Please design the lower deck of a quadcopter body; we need 300 a year. Datum is the centre of its upper face, x towards the tail.

Four arm sockets stand on it, on the diagonals. Each is 34 mm wide and reaches from 106 to 142 mm out. Its key, 19.9 (outward) x 17.9 x 0.9 mm with R3 corners, is centred at 123.5 mm; its M2.5 threads are at 110.5 and 136.5 mm, 14.5 mm to either side. Two 6 mm posts with M2.5 threads stand at x 128.5, y ±14, their ends 1 mm below the face.

Boards sit in the middle on 30.5 mm (M3) and 20 mm (M2) squares. Camera side plates, 2 mm thick and 20 mm apart inside, have tabs 3.5 mm long at x -125 and -114. Payload or legs, 3 kg in all, hang near x ±76. Each socket pulls outward with 371 N. Propellers sweep to 171 mm from the centre on the diagonals. It flies outdoors.

The payload bends this deck and the sockets stretch it. I use 6061-T6 sheet, 2.5 mm thick, drilled, routed and anodised. With all 30 N at one end, a strip with 50 mm of net width spanning 150 mm between sockets sees 22 MPa.

The outline follows the load: a lobe under each socket, ending at 142 mm and so 29 mm short of the propellers, with the sides drawn in to 176 mm between them. Each key gets a 20 x 18 mm seat, 1 mm deep, which leaves 1.5 mm of metal and 0.05 mm of play a side. The socket screws lie outside the seats and clamp the full thickness. The posts stand in 6.1 mm recesses of the same depth.

Payload and legs get two 27 mm squares of 2.7 mm holes at x ±76, each round a cable port. The camera tabs get 2.2 mm wide slots. Two larger slots near the sides save weight.

The model, in CadQuery:

```python
"""Bottom plate. The origin is the centre of its underside; the brief's datum, the upper face, is at z = 2.5."""

import math

import cadquery as cq

ARM_ANGLES = (-45, 45, 135, 225)  # the two rear arms, then the two front arms
CLEARANCE = 2.7
SOCKET_FACE = 142  # from the centre of the frame
SOCKET_W = 34
DECK_SCREW_X = (-5.5, -31.5)
DECK_SCREW_Y = 14.5
WIRE_HOLE_X = -18.5
SEAT_L, SEAT_W, SEAT_R, SEAT_DEPTH = 20, 18, 3, 1
BOTTOM_T = 2.5
PLATE_L, PLATE_WAIST = 266, 176
NOSE_W = 69
NOSE_FLANK = 36  # the 45 degree flank, along each axis
WAIST_RUN = 64  # from the centre to where the waist turns out to the corner
WAIST_R, FLANK_R, CORNER_R = 76, 20, 2
SMALL_HOLES = ((39.5, 79.5), (111.5, 49.5))
STANDOFF_X, STANDOFF_Y = 128.5, 14
CAMERA_W, CHEEK_T = 20, 2  # a 20 mm micro FPV camera between the buyer's two cheeks
TAB_X, TAB_L, TAB_PLAY = (-125, -114), 5, 0.2
PORT_X, PORT_L, PORT_W, PORT_R = 76, 10, 23, 1.6
PORT_HOLE_PITCH = 27
STRAP_SLOT_R = 3
OUTER_SLOT_Y = 64
BOTTOM_SLOT_L, BOTTOM_SLOT_W = 43, 16
CENTRE_HOLE_D = 8
STACK_PATTERNS = ((30.5, 3.2), (20, 2.2))  # flight controller and video transmitter: pitch, hole
STANDOFF_SEAT_D = 6.1  # in the bottom plate
DECK_SCREWS = [(x, side * DECK_SCREW_Y) for x in DECK_SCREW_X for side in (1, -1)]
STANDOFFS = [(STANDOFF_X, side * STANDOFF_Y) for side in (1, -1)]


def four(x, y):
    """A point and its mirror images in both axes."""
    return [(x, y), (-x, y), (-x, -y), (x, -y)]


def turned(x, y, angle):
    c, s = math.cos(math.radians(angle)), math.sin(math.radians(angle))
    return (x * c - y * s, x * s + y * c)


def on_arms(points):
    """Points of a socket, as they lie in the plates at all four corners."""
    return [turned(SOCKET_FACE + x, y, angle) for angle in ARM_ANGLES for x, y in points]


def corners_at(body, points):
    return body.edges("|Z").filter(
        lambda e: any(math.hypot(e.Center().x - x, e.Center().y - y) < 0.01 for x, y in points)
    )


PORT_HOLES = [(side * PORT_X + x, y) for side in (1, -1) for x, y in four(PORT_HOLE_PITCH / 2, PORT_HOLE_PITCH / 2)]
PLATE_HOLES = on_arms(DECK_SCREWS) + [(-x, y) for x, y in STANDOFFS] + [p for at in SMALL_HOLES for p in four(*at)]


def plate_blank():
    """Waisted sides, a lobe over each socket, a faceted nose and tail."""
    lobe = [turned(SOCKET_FACE, side * SOCKET_W / 2, 45) for side in (-1, 1)]
    nose = (PLATE_L / 2, NOSE_W / 2)
    flank = (PLATE_L / 2 - NOSE_FLANK, NOSE_W / 2 + NOSE_FLANK)
    waist = (WAIST_RUN, PLATE_WAIST / 2)
    quarter = [nose, flank, *lobe, waist]
    half = quarter + [(-x, y) for x, y in reversed(quarter)]
    blank = cq.Workplane("XY").polyline(half + [(x, -y) for x, y in reversed(half)]).close().extrude(BOTTOM_T)
    for points, radius in (([waist], WAIST_R), ([flank], FLANK_R), ([nose, *lobe], CORNER_R)):
        blank = corners_at(blank, [p for at in points for p in four(*at)]).fillet(radius)
    return blank


tab_slots = (
    cq.Workplane("XY")
    .pushPoints([(x, side * (CAMERA_W + CHEEK_T) / 2) for x in TAB_X for side in (1, -1)])
    .slot2D(TAB_L, CHEEK_T + TAB_PLAY)
    .extrude(BOTTOM_T)
)

cable_ports = (
    cq.Workplane("XY")
    .pushPoints([(PORT_X, 0), (-PORT_X, 0)])
    .rect(PORT_L, PORT_W)
    .extrude(BOTTOM_T)
    .edges("|Z")
    .fillet(PORT_R)
)

bottom_slots = (
    cq.Workplane("XY")
    .pushPoints([(0, OUTER_SLOT_Y), (0, -OUTER_SLOT_Y)])
    .rect(BOTTOM_SLOT_L, BOTTOM_SLOT_W)
    .extrude(BOTTOM_T)
    .edges("|Z")
    .fillet(STRAP_SLOT_R)
)

socket_seat = (
    cq.Workplane("XY", origin=(SOCKET_FACE + WIRE_HOLE_X, 0, BOTTOM_T - SEAT_DEPTH))
    .rect(SEAT_L, SEAT_W)
    .extrude(SEAT_DEPTH)
    .edges("|Z")
    .fillet(SEAT_R)
)

plate = plate_blank().cut(bottom_slots).cut(cable_ports).cut(tab_slots)
for angle in ARM_ANGLES:
    plate = plate.cut(socket_seat.rotate((0, 0, 0), (0, 0, 1), angle))

plate = (
    plate.faces(">Z")
    .workplane(origin=(0, 0, BOTTOM_T))
    .pushPoints(STANDOFFS)
    .cboreHole(CLEARANCE, STANDOFF_SEAT_D, SEAT_DEPTH)
    .pushPoints(PLATE_HOLES + PORT_HOLES)
    .hole(CLEARANCE)
    .pushPoints([(0, 0)])
    .hole(CENTRE_HOLE_D)
)
for pitch, d in STACK_PATTERNS:
    plate = plate.rarray(pitch, pitch, 2, 2).hole(d)

result = plate
```
